This is the top of a welding carriage's control box, 166 × 110 mm, and 300 are made a year. From its middle, in mm: the box has M4 nuts at (±74.5, ±47). Four key caps of 14 × 13 stand at (-29, -25), (-29, -2), (-29, 21) and (39, 20). Four readouts of 22.5 × 14 stand at x 22 and 53, y -27 and -4, and a digit of 10 × 13 at (59, 19). Three dial bushes of 7 mm diameter stand at x -7.5, y -23.5, -2.5 and 18.5. All sit on a circuit board that hangs from the panel at (-37 and 61, ±40), its face 8 mm below the panel's outer face. A clear film will cover the outside, and gloved thumbs press the keys through it.

Everything here is holes in a flat sheet, so the panel is cut by laser from aluminium 5052-H32, 1.5 mm thick. It is as large as the box, with corners of 4 mm radius.

The openings for keys, readouts and digit leave 0.5 mm on every side, and the dial holes are 7.5 mm for bushes of 7. The board can then hang slightly off without a key rubbing. At least 7 mm of sheet remains between the openings for keys, readouts and digit, which keeps it stiff under a thumb. The narrowest web, 3.4 mm, lies between a readout and a standoff's hole.

Four holes of 4.2 mm take clinched standoffs for the board. They end flush with the outer face, so the film lies flat over them and no screw heads show there. The four 4.5 mm holes near the corners are for the M4 screws. A grey powder coat gives the background under the film.

The model, in CadQuery:

```python
"""Panel."""

import cadquery as cq

BOX_L = 166
BOX_W = 110
PANEL_T = 1.5
PANEL_R = 4
DIAL_BUSH = 7
PANEL_SCREWS = [(x, y) for x in (-74.5, 74.5) for y in (-47, 47)]
KEYS, KEY_W, KEY_L = [(-29, -25), (-29, -2), (-29, 21), (39, 20)], 14, 13
DIALS = [(-7.5, y) for y in (-23.5, -2.5, 18.5)]
READOUTS, READOUT_W, READOUT_L = [(x, y) for x in (22, 53) for y in (-27, -4)], 22.5, 14
DIGIT, DIGIT_W, DIGIT_L = (59, 19), 10, 13
BOARD_X = 12
DISPLAY_POSTS = [(x, y) for x in (-49, 49) for y in (-40, 40)]
CLEARANCE = {3: 3.4, 4: 4.5, 5: 5.5, 6: 6.6, 8: 9, 10: 11}
POST_HOLE = 4.2


def windows(places, width, length, corner):
    return (
        cq.Workplane("XY")
        .pushPoints(places)
        .rect(width, length)
        .extrude(PANEL_T)
        .edges("|Z")
        .fillet(corner)
    )


panel = (
    cq.Workplane("XY")
    .rect(BOX_L, BOX_W)
    .extrude(PANEL_T)
    .edges("|Z")
    .fillet(PANEL_R)
    .faces(">Z")
    .workplane(origin=(0, 0, PANEL_T))
    .pushPoints(PANEL_SCREWS)
    .hole(CLEARANCE[4])
    .pushPoints(DIALS)
    .hole(DIAL_BUSH + 0.5)
    .pushPoints([(BOARD_X + u, v) for u, v in DISPLAY_POSTS])
    .hole(POST_HOLE)
    .cut(windows(KEYS, KEY_W + 1, KEY_L + 1, 3))
    .cut(windows(READOUTS, READOUT_W + 1, READOUT_L + 1, 0.5))
    .cut(windows([DIGIT], DIGIT_W + 1, DIGIT_L + 1, 0.5))
)

result = panel
```
